In a heated tissue-embedding station, a small chilled surface sets the first film of wax in a steel mould of 50 x 37 mm; 2,000 are needed a year, and wax at 75 °C, ethanol and a plastic scraper all reach it. With the datum at the centre of a thermoelectric module's cold face, that face is 40 x 40 mm at z 0, the heat sink under the module has two 3.4 mm clearance holes at x ±27, y 0, with their lower ends at z -10, for clamping the stack, and a 3 x 14 mm temperature probe comes in from the -y side. The surface rises through an opening of 72.7 x 60.7 mm in a plastic dish whose top is at z 9.6; it must leave at least 1 mm all round for sealant and stay below z 11.

The piece has to spread cold from a 40 mm square to a whole mould, so I mill it from 6061 aluminium, 10.1 mm thick. At 70 x 58 mm it takes the 50 x 37 mould with room to spare, and leaves about 1.3 mm for sealant at the opening's top. Its surface stands 0.5 mm above the dish, so the mould rests on metal and not on plastic.

Two blind M3 threads at x ±27 take the clamping screws. An M3 x 16 from the sink's underside enters 6 mm, and the thread is 7 mm deep. The drill stops at 8 mm, which leaves 2.1 mm of unbroken metal above, so no wax gets in.

The probe's hole is 3.1 mm wide and 14 mm deep, 3.5 mm above the cold face. It ends 5 mm inside the module's edge, where the reading follows the module closely. Bare aluminium stands up to the plastic scraper.

The part in FreeCAD (millimetres):

```python
"""Cold spot."""

import FreeCAD as App
import Part
from FreeCAD import Vector

UP = Vector(0, 0, 1)
FORE = Vector(0, 1, 0)
SIDES = (-1, 1)
BOTTOM = 20
FRAME_T = 1.9
FLOOR = BOTTOM + FRAME_T
SPACER = 55
LEVEL = FLOOR + SPACER  # height of the module's cold face above the bench; it is z 0 here
COLD = (70, 58)
COLD_R = 2
COLD_TOP = 87
COLD_BOLT_X = 27
PROBE = (3, 14)
PROBE_AT = Vector(10, -COLD[1] / 2, 3.5)


def holes(shape, points, d, depth, way=UP):
    return shape.cut([Part.makeCylinder(d / 2, depth, p, way) for p in points])


TAP_DEPTH = 7


def blind(shape, points, d, pitch, depth, way=UP):
    """Blind tapped holes, drilled two pitches deeper."""
    shape = holes(shape, points, d, depth, way)
    return holes(shape, points, d - pitch, depth + 2 * pitch, way)


part = Part.makeBox(COLD[0], COLD[1], COLD_TOP - LEVEL, Vector(-COLD[0] / 2, -COLD[1] / 2, 0))
part = part.makeFillet(COLD_R, [e for e in part.Edges if e.BoundBox.ZLength > 1])
part = blind(part, [Vector(s * COLD_BOLT_X, 0, 0) for s in SIDES], 3, 0.5, TAP_DEPTH)
part = holes(part, [PROBE_AT], PROBE[0] + 0.1, PROBE[1], FORE)

result = part
Part.show(result)
```
